This slim shaft crosses a robot's wrist from a belt pulley on one side to a reducer on the other. Zero is the wrist's centre, and plus is toward the pulley.

- Reducer's socket, -81 to -53 mm, closed at -81: internal involute spline, 16 teeth, module 0.8, 20°
- Lip seal for a 15 mm shaft, 14 to 17 mm
- Hollow shaft turning round yours, 16 mm bore, 17 to 109 mm
- Pulley, 25 mm bore with a 6 mm keyway, 111 to 130 mm, 24 teeth of 8 mm pitch
- Ball bearing, 15 mm bore, 133 to 142 mm, stopped by its housing at 142

The shaft is pushed in from the pulley's side, through the hollow shaft and the seal. It carries 21 N m at peak and up to 3,120 rpm, and each belt span is tightened to 250 N at rest. There is oil between the seal and the reducer. Make it for 1,500 robots a year.

The hollow shaft limits the middle to 15 mm, which leaves 0.5 mm all round. At rest the belt's two spans pull 500 N close to the bearing. At peak the tight span alone pulls 21,000 / 30.6 = about 690 N, and the other hangs slack. Even that bows the shaft by only about 0.06 mm, so it does not touch. But a slack belt can jump teeth, and the wrist then loses its position. Each span must therefore be tightened to 350 N at rest, just over half of 690 N, instead of 250 N. The two spans then pull 700 N, at rest and at peak, and the shaft still bows by about 0.06 mm.

To go in from one side, everything ahead of the pulley must pass the seal. The spline is therefore 14.4 mm over its tips. It is 30 mm long, and behind it a 9 mm relief of 10.6 mm diameter lets the hob run out. That relief is the weakest section: 16 × 21,000 / (π × 10.6³) = 90 MPa of shear at peak, which is why the shaft is tempered 42CrMo4.

At 111 mm it steps up to 25.01 mm for the pulley, with one keyseat, then down to a 19 mm shoulder and the bearing's 15 mm seat. It is 222 mm long and thin, so it is turned against the tailstock. The seal's track is hardened, and ground with the seats.

The tip ends at -80 mm, 1 mm short of the closed floor of the reducer's socket. If it stood on that floor while the bearing is stopped at 142 mm, the shaft would have no end play, and any error in length would load the bearing. This leaves 27 mm of spline in the socket.

The model, in FreeCAD:

```python
"""A5 input shaft."""

import math
import FreeCAD as App
import Part
from FreeCAD import Vector

LEAD_IN = 0.5  # a lead-in chamfer at a corner of a profile
SEAT_FIT = 0.012


def spaced(count, first=0):
    return tuple(first + 360 * k / count for k in range(count))


REDUCER_LENGTH = 85
A5_FACE = -138
CASE_FACE = 134
BEARING = {"6002": (15, 32, 9)}
SPINDLE_D = 25
THIN_SHAFT = 15
BRIDGE_SEAT = 8
BRIDGE_BEARING = CASE_FACE + BRIDGE_SEAT - BEARING["6002"][2]
SPLINE_MODULE = 0.8
HOB_RELIEF = 9
SPLINE = 16
PULLEY_WIDE = 17
PULLEY_RIM = 2
OUTER_BELT = 113
KEY_WIDE, KEY_HIGH, KEY_LONG, KEY_SUNK = 6, 4, 14, 2.5  # under shrunk hubs only; one low key to DIN 6885-3 for all shafts


def polar(radius, angle):
    return radius * math.cos(math.radians(angle)), radius * math.sin(math.radians(angle))


def face(points):
    """A plane face through a closed row of points."""
    return Part.Face(Part.makePolygon(points + points[:1]))


def keyseat(d, level, long):
    """The cutter for a closed keyseat on the +x side of a shaft along z."""
    x, r = d / 2 - KEY_SUNK, KEY_WIDE / 2
    low, high = level - long / 2 + r, level + long / 2 - r
    outline = Part.Wire([
        Part.LineSegment(Vector(x, r, low), Vector(x, r, high)).toShape(),
        Part.Arc(Vector(x, r, high), Vector(x, 0, high + r), Vector(x, -r, high)).toShape(),
        Part.LineSegment(Vector(x, -r, high), Vector(x, -r, low)).toShape(),
        Part.Arc(Vector(x, -r, low), Vector(x, 0, low - r), Vector(x, r, low)).toShape(),
    ])
    return Part.Face(outline).extrude(Vector(KEY_HIGH, 0, 0))


def involute_outline(module, teeth, backlash, heights):
    """Involute teeth, 20 degrees, with one along +x; heights over the pitch circle, in modules."""
    pitch = module * teeth / 2
    base = pitch * math.cos(math.radians(20))

    def half(r):
        involute = [math.tan(a) - a for a in (math.acos(base / pitch), math.acos(min(base / r, 1)))]
        return math.degrees((math.pi * module / 2 - backlash) / (2 * pitch) + involute[0] - involute[1])

    radii = [pitch + module * k for k in heights]
    return [polar(r, angle + side * half(r)) for angle in spaced(teeth) for side in (-1, 1) for r in radii[::-side]]


INPUT_TIP, INPUT_SPLINED = A5_FACE + REDUCER_LENGTH - 27, 30  # the socket is 28 deep, so the tip clears its floor by 1
SPLINE_D = SPLINE_MODULE * (SPLINE + 2)
RELIEF_D = SPLINE_MODULE * (SPLINE - 2.75)


def cut_spline(blank):
    """Hobs the gaps into a blank, from its free end to a relief."""
    cutter_r = SPLINE_D / 2 + 2
    end = INPUT_TIP + INPUT_SPLINED
    outline = involute_outline(SPLINE_MODULE, SPLINE, 0, (-1.25, 0, 1.2))
    teeth = face([Vector(x, y, INPUT_TIP) for x, y in outline]).extrude(Vector(0, 0, INPUT_SPLINED))
    gaps = Part.makeCylinder(cutter_r, INPUT_SPLINED, Vector(0, 0, INPUT_TIP)).cut(teeth)
    relief = Part.makeCylinder(cutter_r, HOB_RELIEF, Vector(0, 0, end)).cut(
        Part.makeCylinder(RELIEF_D / 2, HOB_RELIEF, Vector(0, 0, end)))
    return blank.cut(gaps).cut(relief)


def input_shaft_blank():
    r, seat, tip = (THIN_SHAFT + SEAT_FIT) / 2, (SPINDLE_D + SEAT_FIT) / 2, SPLINE_D / 2
    start, end = OUTER_BELT - PULLEY_RIM, OUTER_BELT + PULLEY_WIDE
    top = CASE_FACE + BRIDGE_SEAT
    profile = [
        (0, INPUT_TIP), (tip - LEAD_IN, INPUT_TIP), (tip, INPUT_TIP + LEAD_IN),
        (tip, INPUT_TIP + INPUT_SPLINED + 10), (r, INPUT_TIP + INPUT_SPLINED + 12),
        (r, start), (seat, start), (seat, end - LEAD_IN), (seat - LEAD_IN, end),
        (9.5, end), (9.5, BRIDGE_BEARING), (r, BRIDGE_BEARING),
        (r, top - LEAD_IN), (r - LEAD_IN, top), (0, top)
    ]
    blank = face([Vector(x, 0, z) for x, z in profile]).revolve(Vector(0, 0, 0), Vector(0, 0, 1), 360)
    # the seam of the turned faces lies in a gap of the spline
    return blank.rotated(Vector(0, 0, 0), Vector(0, 0, 1), 90 + 180 / SPLINE)


piece = input_shaft_blank()
piece = piece.cut(keyseat(SPINDLE_D, OUTER_BELT + PULLEY_WIDE / 2, KEY_LONG))
piece = cut_spline(piece)

result = piece.removeSplitter()
Part.show(result)
```
